Wanted: the pointer for a 100 mm pressure gauge, 200,000 a year, readable from one metre against a white dial.

Datum is the axis it turns on. The scale's marks end at 40.5 mm radius and the shortest start at 36.1 mm. The pointer is carried on a hub with a 4 mm shank. Behind it is the dial's nut, 8 mm across, which should not be seen.

At zero the pointer rests against a 1.5 mm pin. The pin's axis is 32.5 mm out along the pointer and 1.28 mm to one side of its centreline. There is 3.4 mm down to the dial, 1.3 mm to the bearing at the centre and 6 mm up to the glass.

The gauge hangs upright, and a hairspring with only 0.05 N mm at zero holds the gear teeth together, so the pointer's weight must not disturb it. Dry air.

Weight comes first, because the hairspring is weak. I blank the pointer from 0.4 mm aluminium and paint it black for contrast.

The blade alone has 75 mm², or 0.08 g, centred 15 mm out. That is a torque of 0.012 N mm, a quarter of what the spring gives at zero. A tail 18 mm long, flaring to about 12 mm, balances it to within a tenth.

The blade tapers from 3.2 mm at the axis to 0.6 mm at the tip. At 32.5 mm it is 1.06 mm wide, so its edge meets the stop pin where it should. It reaches 39.5 mm: well over the shortest marks, with their last 1 mm left visible beyond the tip.

A round boss of 8.5 mm covers the 8 mm nut. Its 4.1 mm hole drops over the hub's 4 mm shank, which is then staked. The tail's corners are rounded to 1.2 mm.

CAD program (FreeCAD, mm):

```python
"""Pointer."""

import math
import FreeCAD as App
import Part
from FreeCAD import Vector

RIVET_GAP = 0.1
POINTER_T = 0.4
REACH, BLADE_ROOT, BLADE_TIP, BOSS_D = 39.5, 3.2, 0.6, 8.5
TAIL_L, TAIL_FLANK, TAIL_R = 18, [(0, BLADE_ROOT / 2), (-11.5, 3.5), (-17, 6.2)], 1.2
HUB_SHANK = 4

root, waist, corner = [Vector(x, y, 0) for x, y in TAIL_FLANK]
tail_end = Vector(-TAIL_L, 0, 0)
tip = Vector(REACH, BLADE_TIP / 2, 0)

flank = Part.Circle(root, waist, corner)
tail = Part.Circle(corner, tail_end, Vector(corner.x, -corner.y, 0))

# centre of the corner rounding: inside the tail arc, outside the flank arc
r_tail = tail.Radius - TAIL_R
r_flank = flank.Radius + TAIL_R
between = flank.Center - tail.Center
d = between.Length
along = (r_tail**2 - r_flank**2 + d**2) / (2 * d)
across = math.sqrt(r_tail**2 - along**2)
u = between * (1 / d)
centre = tail.Center + u * along + Vector(-u.y, u.x, 0) * across

# where the rounding meets the two arcs
on_tail = tail.Center + (centre - tail.Center) * (tail.Radius / r_tail)
on_flank = flank.Center + (centre - flank.Center) * (flank.Radius / r_flank)

# from the tip along one side, round the tail and back along the other
side = [
    Part.LineSegment(tip, root).toShape(),
    Part.Arc(root, waist, on_flank).toShape(),
    Part.Arc(on_flank, centre + Vector(0, TAIL_R, 0), on_tail).toShape(),
]
tail_edge = Part.Arc(on_tail, tail_end, Vector(on_tail.x, -on_tail.y, 0)).toShape()
other_side = [e.mirror(Vector(0, 0, 0), Vector(0, 1, 0)) for e in reversed(side)]
tip_edge = Part.LineSegment(Vector(REACH, -BLADE_TIP / 2, 0), tip).toShape()
outline = Part.Wire(side + [tail_edge] + other_side + [tip_edge])

pointer = Part.Face(outline).extrude(Vector(0, 0, POINTER_T))
pointer = pointer.fuse(Part.makeCylinder(BOSS_D / 2, POINTER_T))
pointer = pointer.cut(
    Part.makeCylinder((HUB_SHANK + RIVET_GAP) / 2, POINTER_T + 2, Vector(0, 0, -1))
)

result = pointer.removeSplitter()
Part.show(result)
```
